A removable wing must not slide off its spars. A screw through the wing holds it to a flat piece that sticks out of the body, and that piece is yours.

Datum: the screw's axis, 7 mm outside the joint. The body's face is a 2 mm rib with its back 9 mm inboard of the axis and a slot of 14.2 × 2.2 mm. Behind it the foam can be recessed to suit, up to 10 mm deep. The wing's own rib has an opening 14.6 mm wide, and the pocket behind it ends 9 mm outboard of the axis. An M4 blind nut sits on top, with a flange of 12 mm and a barrel of 5.5 mm reaching down 1.8 mm. A bush on the screw presses from below, and the wing's rib pulls on this bush, up to 12.5 mm under your piece.

A bad landing pulls the wing outward with 26 N. Your piece goes into the rib from its inboard side, before the rib is glued to the body. We need 6,000 a year, two per aircraft.

The slot takes a flat piece of 2 mm, so it is laser-cut plywood, which also glues well to the rib and the nut.

It is a T. The stem is 14 mm wide and runs from the rib's back to 8 mm beyond the screw, 1 mm short of the pocket's end. Its outer corners are rounded to 6 mm, so the wing's opening finds it as the panel slides on. The head, 30 × 6 mm, lies behind the rib and stands out 8 mm on each side. The pull therefore goes into the rib by contact, and the glue only keeps the piece in place.

The hole is 5.6 mm for the nut's barrel. Beside it the stem has (14 − 5.6) × 2 = 16.8 mm², so 26 N makes 1.5 MPa. Each shoulder touches the rib over 6.9 mm, between the slot's edge and its own rounded corner, so there it is 26 / (2 × 6.9 × 2) = 0.94 MPa. Both are small for plywood.

Bending is the greater load. The pull comes on the bush, up to 12.5 + 1 = 13.5 mm below the middle of the stem, and makes up to 26 × 13.5 = 351 N mm. Between bush and rib the stem has 14 × 2² / 6 = 9.3 mm³, so that is 38 MPa. Thin birch plywood bears some 60 MPa along the grain of its faces, but only some 10 MPa across it. The face grain must therefore run along the stem, and the cutting drawing has to say so.

The model, in CadQuery:

```python
"""Lock tongue. Its shoulders lie behind the fuselage's rib. The screw is at the origin, x outward"""

import cadquery as cq

PLY = 2  # birch plywood
PLAY = 0.2  # of tubes, tabs and lips in their seats
ROOT_X = 74
LOCK_X = 81
TONGUE_W, TONGUE_NOSE, TONGUE_SHOULDER = 14, 8, (6, 30)
NUT_BARREL = 5.5

root = ROOT_X - PLY - LOCK_X
tongue = (
    cq.Workplane("XY")
    .box(TONGUE_NOSE - root, TONGUE_W, PLY, centered=(True, True, False))
    .translate(((root + TONGUE_NOSE) / 2, 0, 0))
    .edges("|Z and >X")
    .fillet(TONGUE_W / 2 - 1)
)
shoulder = (
    cq.Workplane("XY")
    .box(*TONGUE_SHOULDER, PLY, centered=(True, True, False))
    .edges("|Z")
    .fillet(1)
    .translate((root - TONGUE_SHOULDER[0] / 2, 0, 0))
)
barrel = cq.Workplane("XY").circle((NUT_BARREL + PLAY / 2) / 2).extrude(PLY)

result = tongue.union(shoulder).cut(barrel)
```
